A spray hose runs along the underside of a drone's arm and must not flap in the rotor's wash. A clip holds it halfway along.

- The arm is an anodised aluminium profile, 37 wide and 40 high, with its corners cut 10 mm at 45°. The clip sits 229 mm from the drone's centre.
- The arm's outer end, at 316 mm, is free when the clip goes on. Later a joint covers the arm from 261 mm outward, and a rubber collar already covers it up to 161 mm.
- The hose is 8 mm outside. Its axis runs 26 mm below the arm's axis, and it must be able to slide a little as the arm folds.
- No holes in the arm at this place, and no loose pieces.
- Vibration, sun and pesticide.
- Every arm gets one, hose or not: 18,000 a year.

Since the arm's end is free at assembly, the clip can be a closed band with nothing to unlatch. I mould it in TPE, which stretches over the profile and grips without scratching the anodising. The band's opening is 0.2 mm smaller than the arm on every face, which keeps it in place against vibration.

Under the band hangs a closed eye with a bore of 8.2 mm, so the hose is held but can still slide. A 7 mm wide neck joins the two. The band is 1.8 mm thick and the eye 1.6 mm, so they fill and cool nearly alike.

The clip is 5.8 mm wide along the arm. It is parted in its middle and gated on the eye, and a plain two-part mould makes it.

CAD program (build123d, mm):

```python
"""Inner hose clip. The origin is on the arm's axis in the clip's middle, 229 mm from the drone's centre; z runs along the arm and y up, so the eye hangs toward -y."""

from math import hypot, sqrt
from build123d import *

ARM_W = 37
ARM_H = 40
ARM_CHAMFER = 10
TUBE_D = 30
HOSE_D = 8
HOSE_CLIP_W = 6
HOSE_CLIP_WALL = 1.6
LEG_D = 18


def outline(points, plane=Plane.XY):
    """A face through points (u, v) or (u, v, corner radius), looking along the plane's normal."""
    if sum(a[0] * b[1] - b[0] * a[1] for a, b in zip(points, [*points[1:], points[0]])) < 0:
        points = points[::-1]
    face = Face(Wire.make_polygon([p[:2] for p in points]))
    for u, v, radius in (p for p in points if len(p) == 3):
        face = face.fillet_2d(radius, [min(face.vertices(), key=lambda c: hypot(c.X - u, c.Y - v))])
    return plane.from_local_coords(face)


def oblong(u0, u1, v0, v1, plane=Plane.XY, radius=None):
    return outline([(u, v, radius) if radius else (u, v) for u, v in ((u0, v0), (u1, v0), (u1, v1), (u0, v1))], plane)


def disc(d, plane=Plane.XY, at=(0, 0)):
    return Face(Wire.make_circle(d / 2, plane.shift_origin(plane.from_local_coords(at))))


def both_sides(points):
    """A right half, closed by its mirror image."""
    return [*points, *((-p[0], *p[1:]) for p in reversed(points))]


def four_sides(quarter):
    return both_sides([*((p[0], -p[1], *p[2:]) for p in reversed(quarter)), *quarter])


def octagon(grow=0.0):
    """The inner arm's section, grown all round."""
    w, h, c = ARM_W / 2 + grow, ARM_H / 2 + grow, ARM_CHAMFER + grow * (2 - sqrt(2))
    return four_sides([(w, h - c), (w - c, h)])


HOSE_DROP = tuple(h / 2 + HOSE_CLIP_WALL + HOSE_D / 2 + 0.5 for h in (ARM_H, TUBE_D, LEG_D))
tube = outline([(*p, 2) for p in octagon(-0.2)])
band = outline([(*p, 3) for p in octagon(HOSE_CLIP_WALL)])
drop = HOSE_DROP[0]

with BuildPart() as clip:
    with BuildSketch():
        add(band)
        add(oblong(-3.5, 3.5, -drop, 0))
        add(disc(HOSE_D + 0.2 + 2 * HOSE_CLIP_WALL, at=(0, -drop)))
        add([tube, disc(HOSE_D + 0.2, at=(0, -drop))], mode=Mode.SUBTRACT)
    extrude(amount=HOSE_CLIP_W / 2 - 0.1, both=True)

result = clip.part
```
